- Two of these hang a transformer's neutral bar in front of and below the core's front clamp, so that the bar moves with the coils.
- Datum: the centre of the insulator's base.
- Insulator: a moulded post 24 across at its foot and 30 high, standing on this part, with an M6 thread for a screw from below.
- Clamp: 5 mm steel. Its front face is 87 behind the datum; the flat part runs from 43 to 97 above it, and the underside is at 33.
- Load: 150 N downward through the insulator, half the pull of two cables.
- Cooling air rises past it, so it should not block much.
- Painted together with the clamp, then varnished and baked.
- 800 a year.

The load stands 87 in front of the clamp and below it, so the natural shape is an angle: a sole under the insulator and an upright flat on the clamp's face. One strip with one bend does it, in S235, laser cut, folded and welded to the clamp.

The moment sets the section. 150 N x 84.5 mm to the upright's middle is 12.7 N m. A strip 40 x 5 has a modulus of 167 mm³, which gives 76 MPa. At 3 thick it would be 214 MPa before any knock, too near the yield of 235. At 5 the insulator sinks by about 0.9.

The upright ends 85 above the sole, so it overlaps the flat of the clamp by 42 and stops 12 short of its top edge, leaving room for a weld there.

The sole runs 16 past the insulator's axis, enough for its 24 foot, and has one 6.6 hole. At 40 wide, the pair covers little of the air's path.

The part in OpenSCAD (millimetres):

```openscad
// Neutral bracket. Angle welded flat to the front clamp's web. Origin: on its sole, under the insulator.

$fn = 96;
eps = 0.01;

CLAMP_T = 5;
CLEAR_M6 = 6.6;
STRIP_W = 150;
LINER_T = 3;
CLAMP_Y = STRIP_W / 2 + LINER_T;  // the web's inner face
CLAMP_BACK = CLAMP_Y + CLAMP_T;  // its outer face
NEUTRAL_W = 32;
NEUTRAL_Y = -170;
BRACKET_W = 40;  // the bracket's width, along the clamp
BRACKET_H = 85;

heel = -NEUTRAL_Y - CLAMP_BACK - CLAMP_T / 2;
sole = -CLAMP_T / 2;

function arc(centre, r, from, to, steps = $fn / 4) =
    [for (i = [0 : steps])
        let (a = from + (to - from) * i / steps)
        centre + r * [cos(a), sin(a)]];

// The section of a sheet t thick whose middle line runs from start along the sole, then up the heel to top; the inner radius is t.
module bent(start, heel, sole, top, t) {
    centre = [heel - 1.5 * t, sole + 1.5 * t];
    polygon(concat(
        [[start, sole - t / 2]],
        arc(centre, 2 * t, -90, 0),
        [[heel + t / 2, top], [heel - t / 2, top]],
        arc(centre, t, 0, -90),
        [[start, sole + t / 2]]
    ));
}

// A bent strip whose middle line lies in the YZ plane.
module strip(width) {
    rotate([90, 0, 90])
        linear_extrude(width, center = true)
            children();
}

difference() {
    strip(BRACKET_W)
        bent(-NEUTRAL_W / 2, heel, sole, BRACKET_H, CLAMP_T);
    translate([0, 0, -CLAMP_T - eps])
        cylinder(h = CLAMP_T + 2 * eps, r = CLEAR_M6 / 2);
}
```
